The upper pulley of a lift belt hangs on an axle that sticks into a hollow column from one side. Needed: the piece that holds this axle on the column's outer face and lets the belt be tightened. Sizes count from the pulley's axis.

- Column wall: aluminium, 5 mm thick, may be tapped. It ends 3 mm above the axis and has a 30 mm opening round it, through which pulley and axle are fitted.
- Axle: a 12 mm shoulder, level with the wall's outer face, tapped M5.
- Load: each of the belt's two runs pulls down with up to 31 N from arm and plate and 52 N from the motor, together 2 x 83 = 166 N. It acts 17.5 mm inside the wall's outer face.
- The belt's ends are clamped tooth by tooth, at 3 mm pitch.
- Above the wall's end there is room for 19 mm to either side, 7 mm outward from the wall's face and 18 mm up.
- 200 a year.

The axle is held at one end only, so the belt's pull tries to tip the plate: 166 N x 17.5 mm = 2.9 N m. The plate leans on the wall's upper end, and two M4 screws 24 mm below the axis hold it back. With 27 mm of lever they share 2,900 / 27 = 107 N.

A flat plate is enough, laser-cut from 3 mm 5052-H32 and anodised. It is 36 mm wide, which gives it 3 mm of wall to lie on at each side of the opening. Through the axle's 5.5 mm hole it sees 2,900 / (30.5 x 3² / 6) = 63 MPa.

The belt can only be clamped in steps of 3 mm, and the pulley moves half of that to take up one step. The screw holes are upright slots with 3 mm of travel, so there is some to spare. The plate reaches 15 mm above the axis and stays inside the room there even when raised.

The model, in CadQuery:

```python
"""Idler plate, drawn lying on the face that meets the wall. The pulley's axis is at the origin, and +X points up on the column."""

import cadquery as cq

CLEARANCE = {1.6: 1.8, 2: 2.4, 2.5: 2.9, 3: 3.4, 4: 4.5, 5: 5.5}

plate = (
    cq.Workplane("XY")
    .center(-9, 0)
    .rect(48, 36)
    .extrude(3)
    .edges("|Z")
    .fillet(3)
    .faces(">Z")
    .workplane(origin=(0, 0, 3))
    .pushPoints([(-24, 11), (-24, -11)])  # it slides up to tension the belt
    .slot2D(7.5, CLEARANCE[4])
    .cutThruAll()
    .faces(">Z")
    .workplane(origin=(0, 0, 3))
    .hole(CLEARANCE[5])
)

result = plate
```
